- Holds the side edge of a fine steel mesh inside a welded tube frame, part of a fireplace screen.
- Frame opening: 738 mm high, with flat sides. Depths are from the frame's fire face.
- The mesh lies at 6 to 6.5 mm. Its edge is turned toward the fire and runs along the frame side down to 2.5 mm; it is 0.25 mm thick where it is gripped.
- The piece goes in from the fire side after the frame is welded, and must not stand out of the frame.
- It must grip the edge even if the sheet is cut 1 mm small.
- Similar pieces along the top and bottom fit between the two side ones.
- It carries no load but the mesh edge. Heat up to 150 °C.
- Six a screen, 18,000 a year.

A round wire does this job without any forming. It is 3 mm mild steel, straightened from coil and cut square.

Lying against the mesh, it fills 3 to 6 mm from the fire face, so it stays 3 mm inside the frame. It presses the turned-up edge against the tube along a line at 4.5 mm. The edge runs on to 2.5 mm, 2 mm past that line, so a sheet 1 mm short is still gripped.

The length is 736 mm, 2 mm less than the opening, so the wire drops into a finished frame instead of having to be sprung in. In a frame that comes out 2 mm small, its end has to be ground back a little. Tack welds through the mesh edge hold it to the tube.

The part in OpenSCAD (millimetres):

```openscad
// Upright retainer.

$fn = 96;

HEIGHT = 762;
TUBE = 12;
CLEAR_H = HEIGHT - 2 * TUBE;
RETAINER_D = 3;
RETAINER_PLAY = 2;  // in length, so that each wire drops into the welded frame
length = CLEAR_H - RETAINER_PLAY;

cylinder(d = RETAINER_D, h = length, center = true);
```
